- Upright of a hose support beside a welding robot. It carries a swinging boom on top, and a wire feeder and a spool case on bought clamps lower down.
- The clamps fit pipe of 60.3 mm and sit 425 and 1,180 mm above the floor. They are rings with one slit, and slide on over the upper end before a wider head plate, 12.7 mm thick, is welded there.
- It stands on a 12.7 mm foot plate. The boom's centre line must lie 2,392 mm above the floor, which is 79.7 mm above this part's upper end.
- Moments from hung loads: 50 N m at the top from the boom and about 50 N m from feeder and spool.
- The hose pulls sideways at the boom with up to 30 N.
- The top should not sway by more than 5 mm under that pull.
- Spatter and dust, indoors.
- One for each robot, 300 a year.

The clamps fix the outside at 60.3 mm, a standard pipe size, so only wall and length are open.

Length: 2,392 − 12.7 − 79.7 ≈ 2,300 mm.

With a 3.9 mm wall the pipe has I = 276,000 mm⁴ and a section modulus of 9,160 mm³. In the worst case the foot sees 50 + 50 + 30 × 2.4 = 172 N m, or 19 MPa. Under 30 N the top moves 30 × 2,300³ / (3 × 210,000 × 276,000) = 2.1 mm, and 30 × 79.7 × 2,300² / (2 × 210,000 × 276,000) = 0.1 mm more because the boom pulls above it: 2.2 mm in all. Stiffness is met with room to spare, and the wall is thick enough to weld easily to heavy plates.

S235 pipe welds without preparation and costs little. It is sawn square at both ends and nothing more, since the clamps grip anywhere along it. Both clamps are slid on before the head plate is welded. Paint follows after welding, with the clamps masked.

The part in OpenSCAD (millimetres):

```openscad
// Mast. z = 0 is its lower end, which stands on the foot plate, 12.7 above the floor.

$fn = 96;

MAST_D = 60.3;
MAST_WALL = 3.9;
MAST_LENGTH = 2300;

module make_pipe(d, wall, length) {
    linear_extrude(length)
        difference() {
            circle(d = d);
            circle(d = d - 2 * wall);
        }
}

make_pipe(MAST_D, MAST_WALL, MAST_LENGTH);
```
